In a robot's link arm, a balancing cylinder pulls with up to 50 kN on a joint that fitters must be able to take apart from outside, and this part is its axle. From the outer ear's face, a 40 mm bore runs 131 mm deep, crossing a gap for the cylinder's eye from 51 to 109 mm, and then steps down to an M24 x 2 thread 29 mm long; round the mouth, 64 mm is clear. The eye's bearing, with a 40 mm bore and a 28 mm inner ring, sits in the middle of the gap between distance bushes, and the part must neither turn nor squeeze the ears together; a hundred are needed a year.

The bearing sets the diameter at 40 mm, less 0.05 mm so that the pin slides in. With the ears' edges as supports, the bending moment is 25 kN x (29 - 7) mm = 550 Nm, or 88 MPa. 42CrMo4 leaves a good margin. Shank and thread are turned in one chucking, so they run true to each other.

The shank is 131.5 mm long and the bore 131 mm. Its end therefore seats on the step before the head touches the ear, and 0.5 mm stays free under the head. Tightening clamps the pin against the step and leaves the ears unloaded.

The M24 x 2 thread is 28 mm long and has a round relief at the shoulder. The 62 mm head has a hexagon socket, 19 mm across and 12 mm deep, like that of an M24 socket screw. It ends 2 mm inside the shank, where 9 mm of steel is left round its corners. An M10 thread in the socket's floor takes a puller, because a pin that has sat for years will not slide out by hand.

Flats on the head would not be enough to take the joint apart. With two flats 55 mm apart, the 64 mm that is clear leaves 4.5 mm beside each, while an ordinary 55 mm spanner has jaws over 100 mm across, which strike the arm's wall next to the head. A key in the socket comes straight from outside and needs no room beside the head, which therefore stays round.

The part in CadQuery (millimetres):

```python
"""Crank pin. z = 0 is the underside of its head, 0.5 mm outside the outer ear's face; the shank runs toward -z.
EAR_Y (the ears' outermost faces) and PIN_END (the step in the bore) are places in the link arm, not in this part."""

import math
import cadquery as cq

PIN_D = 40
EAR_Y = (-310, -150)
PIN_END = -179
EYE_THREAD = (24, 2, 28)

RELIEF = (1.5, 4)
PIN_HEAD = 10
PIN_PROUD = 0.5
KEY_SOCKET = (19, 12)  # width across flats and depth; a spanner has no room beside the head
HEAD_D = 62
PULLER_THREAD = (10, 1.5, 16)  # from the socket's floor


def shoulder_pin():
    """Head, shank and stud in one profile (r, z); the stud's relief has round corners."""
    head, shank = HEAD_D / 2, PIN_D / 2 - 0.025
    shoulder = -(PIN_END - EAR_Y[0] + PIN_PROUD)
    (d, _, length), (deep, wide) = EYE_THREAD, RELIEF
    r, end = d / 2, shoulder - length
    k = deep * math.sqrt(0.5)
    return (
        cq.Workplane("XZ")
        .moveTo(0, PIN_HEAD)
        .lineTo(head - 2, PIN_HEAD)
        .lineTo(head, PIN_HEAD - 2)
        .lineTo(head, 0)
        .lineTo(shank, 0)
        .lineTo(shank, shoulder + 1)
        .lineTo(shank - 1, shoulder)
        .lineTo(r, shoulder)
        .threePointArc((r - k, shoulder - deep + k), (r - deep, shoulder - deep))
        .lineTo(r - deep, shoulder - wide + deep)
        .threePointArc((r - k, shoulder - wide + deep - k), (r, shoulder - wide))
        .lineTo(r, end + 1.5)
        .lineTo(r - 1.5, end)
        .lineTo(0, end)
        .close()
        .revolve(360, (0, 0), (0, 1))
    )


def tapped_hole(z, d, pitch, depth):
    """The tap drill runs three pitches past the thread and ends in the drill's point."""
    core, deep = (d - pitch) / 2, depth + 3 * pitch
    point = core * math.tan(math.radians(20))
    return (
        cq.Workplane("XZ", origin=(0, 0, z))
        .polyline([(0, 0), (d / 2, 0), (d / 2, -depth), (core, -depth), (core, -deep), (0, -deep - point)])
        .close()
        .revolve(360, (0, 0), (0, 1))
    )


def make_crank_pin():
    across, depth = KEY_SOCKET
    socket = (
        cq.Workplane("XY", origin=(0, 0, PIN_HEAD))
        .polygon(6, across / math.cos(math.pi / 6))
        .extrude(-depth)
    )
    return shoulder_pin().cut(socket).cut(tapped_hole(PIN_HEAD - depth, *PULLER_THREAD))


result = make_crank_pin()
```
